The front end of a 42 mm stepper motor needs a piece that carries the shaft's bearing, centres the stator and offers a NEMA 17 face: 22 mm pilot, 2 mm high, and four M3 threads on a 31 mm square. Behind that face, on the shaft's axis, a 5 x 16 x 5 mm ball bearing lies from 0.5 to 5.5 mm, and the stator's stack begins at 9 mm. The stack is 41.8 mm square, its corners turned to a 50 mm circle; its coils stand 4 mm forward within 38 mm. Four M3 tie screws come through the stack on the same 31 mm square and enter 4 mm, as do the mounting screws from the front. Rotor and stator are only 0.1 mm apart. The yearly number is 4,000.

The 0.1 mm air gap decides this part: bearing and stator must share one axis. Four ears, 2 mm long, grip the stack's 50 mm corner circle. Their register is turned in the same clamping as the 16 mm bearing bore. Face and pilot follow in a second one.

The rest is a die casting in A380. An annular pocket, 5.5 mm deep, clears the coil heads by 1.5 mm and leaves 3.5 mm of wall behind the face. Inside it a 21 mm hub surrounds the bearing. The bearing's floor is 0.5 mm behind the face, and the pilot thickens the shoulder there to 2.5 mm.

The four M3 holes are tapped right through the 9 mm plate. Tie screws use them from behind and mounting screws from the front; at 4 mm each, 1 mm stays free between their tips. No second set of holes is needed.

CAD program (FreeCAD, mm):

```python
"""Front shield."""

import math

import FreeCAD as App
import Part
from FreeCAD import Vector

CAST_DRAFT, CORE_DRAFT, CAST_R, STOCK = 0.5, 1.5, 0.8, 0.4  # die castings: draft outside and inside, inside corners, stock
LEAD_IN = 0.3
MOTOR_W, MOTOR_CORNER, PILOT_D, PILOT_L, BOLT_SQUARE = 42.3, 3.6, 22, 2, 31
BOLTS = [(y * BOLT_SQUARE / 2, z * BOLT_SQUARE / 2) for y in (-1, 1) for z in (-1, 1)]
SHIELD_L = 9
EAR_L = 2
STACK_D = 50
COIL_HEAD = 4
COIL_ROOM_D = 38
BEARING_D = 16
BEARING_W = 5
BEARING_HUB_D = 21
FRONT_SEAT = 0.5
AHEAD = Vector(1, 0, 0)
BACK = Vector(-1, 0, 0)


def turned(points):
    """Revolves a half section about X: (x, radius)."""
    corners = [Vector(x, radius, 0) for x, radius in points]
    half = Part.Face(Part.makePolygon(corners + corners[:1]))
    return half.revolve(Vector(0, 0, 0), AHEAD, 360)


def cut_square(x, width, corner, r, inset=0):
    """A square with cut, rounded corners, across the shaft at x; inset moves all its sides inward."""
    # The corner arcs keep their centres when the outline moves inward
    far = width / 2 - r
    near = far - corner + r * (2 - math.sqrt(2))
    centres = [(far, near), (near, far), (-near, far), (-far, near),
               (-far, -near), (-near, -far), (near, -far), (far, -near)]
    arcs = []
    for i, (y, z) in enumerate(centres):
        angles = [math.radians(45 * i + a) for a in (0, 22.5, 45)]
        arcs.append([Vector(x, y + (r - inset) * math.cos(a), z + (r - inset) * math.sin(a)) for a in angles])
    edges = []
    for i, arc in enumerate(arcs):
        edges.append(Part.Arc(*arc).toShape())
        edges.append(Part.LineSegment(arc[2], arcs[(i + 1) % 8][0]).toShape())
    return Part.Wire(edges)


def shield_core(face, way, pocket, hub, seat):
    """Cored room of an end shield, from the stack's face at x = face, inward along way: register, coil room, bearing bore."""
    points = [(-EAR_L - 1, 0), (-EAR_L - 1, STACK_D / 2 - STOCK + 0.1), (-STOCK, STACK_D / 2 - STOCK), (-STOCK, COIL_ROOM_D / 2), (pocket, COIL_ROOM_D / 2 - 0.3),
              (pocket, BEARING_HUB_D / 2 + 0.2), (hub, BEARING_HUB_D / 2), (hub, BEARING_D / 2 - STOCK + 0.1), (seat - STOCK, BEARING_D / 2 - STOCK - 0.1),
              (seat - STOCK, 5.6), (seat + 3.1, 5.5), (seat + 3.1, 0)]
    core = turned([(face + way * x, radius) for x, radius in points])
    # Both rims of the coil room's floor
    rims = [e for e in core.Edges
            if abs(e.CenterOfMass.x - (face + way * pocket)) < 1e-4 and isinstance(e.Curve, Part.Circle)]
    return core.makeFillet(CAST_R, rims)


def shield_seats(face, way, hub, seat):
    """The register for the stack and the bearing's bore, turned in one clamping."""
    register, bore = STACK_D / 2 + 0.02, BEARING_D / 2
    points = [(-EAR_L - 1, 0), (-EAR_L - 1, 30), (-EAR_L, 30), (-EAR_L, register + LEAD_IN), (LEAD_IN - EAR_L, register), (0, register), (0, bore + LEAD_IN),
              (hub, bore + LEAD_IN), (hub + LEAD_IN, bore), (seat, bore), (seat, 0)]
    return turned([(face + way * x, radius) for x, radius in points])


FRONT_HUB, FRONT_BORE = SHIELD_L - FRONT_SEAT - BEARING_W - 0.5, SHIELD_L - FRONT_SEAT


def front_shield_casting():
    """Origin at the motor's face."""
    length = SHIELD_L + EAR_L + 2 * STOCK
    inset = length * math.tan(math.radians(CAST_DRAFT))
    body = Part.makeLoft([cut_square(STOCK, MOTOR_W, MOTOR_CORNER, 2),
                          cut_square(STOCK - length, MOTOR_W, MOTOR_CORNER, 2, inset)], True, True)
    pilot_r = PILOT_D / 2 + 1.25 * STOCK
    pilot = Part.makeCone(pilot_r, pilot_r - PILOT_L * math.tan(math.radians(CORE_DRAFT)), PILOT_L,
                          Vector(STOCK, 0, 0), AHEAD)
    core = shield_core(-SHIELD_L, 1, COIL_HEAD + 1.5, FRONT_HUB, FRONT_BORE)
    return body.fuse(pilot).removeSplitter().cut(core)


r = PILOT_D / 2 - 0.01
shield = front_shield_casting()
shield = shield.cut(shield_seats(-SHIELD_L, 1, FRONT_HUB, FRONT_BORE))
shield = shield.cut(turned([(0, 30), (0, r), (PILOT_L - LEAD_IN, r), (PILOT_L, r - LEAD_IN), (PILOT_L, 0), (5, 0), (5, 30)]))
# M3 threads, right through the shield
for y, z in BOLTS:
    shield = shield.cut(Part.makeCylinder(3 / 2, SHIELD_L + 1, Vector(0, y, z), BACK))

result = shield.removeSplitter()
Part.show(result)
```
